Between the copper and the earthed steel of a motor's stator there must be insulation in every slot. Please design it.

The core is 100 mm long. Measured from the motor's axis, a slot is 3.7 mm wide at radius 41, widens outward between flat sides, and ends in a round bottom of radius 2.84 mm centred at radius 52.7. Toward the bore it narrows to a 2.2 mm mouth, through which 48 enamelled wires of 0.8 mm are drawn in. A separate piece closes the mouth afterwards and laps inside yours.

The wires run straight for 4 mm beyond each end of the core before they bend. The winding sees 220 V to earth and up to 130 °C, and is varnished. 1,080,000 pieces a year.

The slot is the same along its whole length, so one strip of polyester film, die-cut and formed warm to a U, lines it. Polyester suits 130 °C and bonds with the varnish.

At 0.25 mm the film takes about 8 mm² of the slot's 67 mm², which leaves ample room for 24 mm² of copper. The U follows the flat sides and the round bottom. Its legs run right up under the tooth tips at radius 41, so no wire can touch a tooth side, and the mouth stays open for winding.

The liner is 106 mm long. The 3 mm that stands out at each end keeps the wires off the core's sharp stamped edge, and stops 1 mm short of where they bend.

The model, in CadQuery:

```python
"""Slot liner. Its legs run up under the tooth tips."""

from math import copysign, cos, pi, sin, tan
import cadquery as cq

CORE_L = 100
SLOTS = 36
TOOTH = 3.5
SLOT_R0 = 41
SLOT_CENTRE = 52.7
SLOT_LEAN = pi / SLOTS
FILM = 0.25
LINER_OUT = 3


def slot(inset=0, start=SLOT_R0, centre=SLOT_CENTRE):
    """The room on +x between two parallel teeth, smaller by inset: flat at start, round about centre."""
    r = centre * sin(SLOT_LEAN) - TOOTH / 2 - inset
    x, y = centre - r * sin(SLOT_LEAN), r * cos(SLOT_LEAN)
    neck = y - (x - start) * tan(SLOT_LEAN)
    return (
        cq.Workplane("XY", origin=(0, 0, -LINER_OUT))
        .moveTo(x, y)
        .lineTo(start, neck)
        .lineTo(start, -neck)
        .lineTo(x, -y)
        .threePointArc((centre + copysign(r, centre - start), 0), (x, y))
        .close()
    )


length = CORE_L + 2 * LINER_OUT
liner = slot().extrude(length).cut(slot(FILM).extrude(length))

result = liner
```
